A small trailing wheel of a toy runs on a pin that snaps into a leg. z = 0 is the leg's face beside the wheel, and +z points through the leg.

- Leg: 5 mm thick, 3.6 mm hole. Its mouth at z = 0 is 3.8 mm wide; at the far face the hole widens to 4.2 mm from z = 4.2.
- Wheel hub: 5 mm wide, 4.4 mm bore, on the -z side.
- The wheel turns freely, with 0.3 to 0.5 mm of end play.
- Load on each wheel is only about 0.1 N, so drag matters more than strength.
- No lubricant. The child fits and removes the pin without tools.
- Yearly need: 400,000.

Low drag asks for a journal that the snap can't squeeze. The 4.2 mm journal is therefore a step of its own, 5.4 mm long. It is wider than the leg's 3.8 mm mouth and stops on the face, so the hub always keeps 0.4 mm of end play. On the bore it has 0.2 mm. A thin head, 5.4 mm across, keeps the wheel on.

A 3.55 mm seat fills the leg, and two barbs catch in its far mouth. Behind them the split tail, 3.4 mm thick, stands 5.2 mm out of the leg. Fingers can pinch it to draw the barbs in, and the slot opens from 1.4 to 1.7 mm at the tip to give that movement.

Acetal both runs dry against the hub and springs back at the split. The pin lies in the mould's parting, with the slot along the pull.

The model, in OpenSCAD:

```openscad
// Axle pin. Head, journal for a trailing wheel, shoulder at z = 0, seat in the leg, and a slimmer tail. The journal is 0.4 longer than the hub.

$fn = 96;

HOLE = 3.6;
LINK = 5;  // thickness of every link
SLIP = 0.05;  // a pin is this much smaller than its hole
SPLIT = [1.4, 4.6];  // width of the slot, its depth behind the barbs
BARB = [0.3, 1.8, 1];  // height over the hole's edge, width, length
PRELOAD = 0.06;  // the barbs' slopes draw the pin's shoulder home by this much
MOUTH = 0.8;  // depth of a link's mouth, to the straight bore
PLAY = 0.2;  // running clearance
LEAD = 0.2;  // chamfer at a hole's mouth
TIP = 0.4;  // chamfer at a pin's end
PIN = HOLE - SLIP;
HUB_BORE = 4.4;
AXLE_HEAD = [5.4, 0.9];  // diameter, height
AXLE_TAIL = [3.4, 5.2, 1.7];  // diameter, length beyond the leg, width of its slot at the tip
eps = 0.01;

// A round body through [radius, z] corners, closed along the z axis.
module turned(profile) {
    rotate_extrude()
        polygon(concat([[0, profile[0][1]]], profile, [[0, profile[len(profile) - 1][1]]]));
}

// Two barbs along x on a pin that points to +z; the straight bore that they snap out of ends at z = 0.
module barbs() {
    r = HOLE / 2;
    high = BARB[0];
    length = BARB[2];
    intersection() {
        turned([
            [r - LEAD, -LEAD - PRELOAD],
            [r + high, high - PRELOAD],
            [r + high, high + 0.05],
            [r - SLIP - 0.02, length]
        ]);
        cube([2 * HOLE, BARB[1], 4 * length], center = true);
    }
}

// The slot between those barbs, round at its root, up to the pin's tip at z = reach.
module split(reach, at_tip) {
    width = SPLIT[0];
    root = width / 2 - SPLIT[1];
    wide = at_tip / 2;
    rotate([90, 0, 0])
        linear_extrude(2 * LINK, center = true) {
            translate([0, root])
                circle(width / 2);
            polygon([
                [width / 2, root],
                [width / 2, BARB[2] / 2],
                [wide, reach],
                [wide, reach + eps],
                [-wide, reach + eps],
                [-wide, reach],
                [-width / 2, BARB[2] / 2],
                [-width / 2, root]
            ]);
        }
}

head = AXLE_HEAD[0];
high = AXLE_HEAD[1];
slim = AXLE_TAIL[0];
tail = AXLE_TAIL[1];
gape = AXLE_TAIL[2];
under = -LINK - 2 * PLAY;
journal = (HUB_BORE - PLAY) / 2;
catch = LINK - MOUTH;

difference() {
    union() {
        turned([
            [head / 2 - 0.3, under - high],
            [head / 2, under - high + 0.3],
            [head / 2, under],
            [journal, under],
            [journal, 0],
            [PIN / 2, 0],
            [PIN / 2, LINK],
            [slim / 2, LINK + TIP],
            [slim / 2, LINK + tail - TIP],
            [slim / 2 - TIP, LINK + tail]
        ]);
        translate([0, 0, catch])
            barbs();
    }
    translate([0, 0, catch])
        split(MOUTH + tail, gape);
}
```
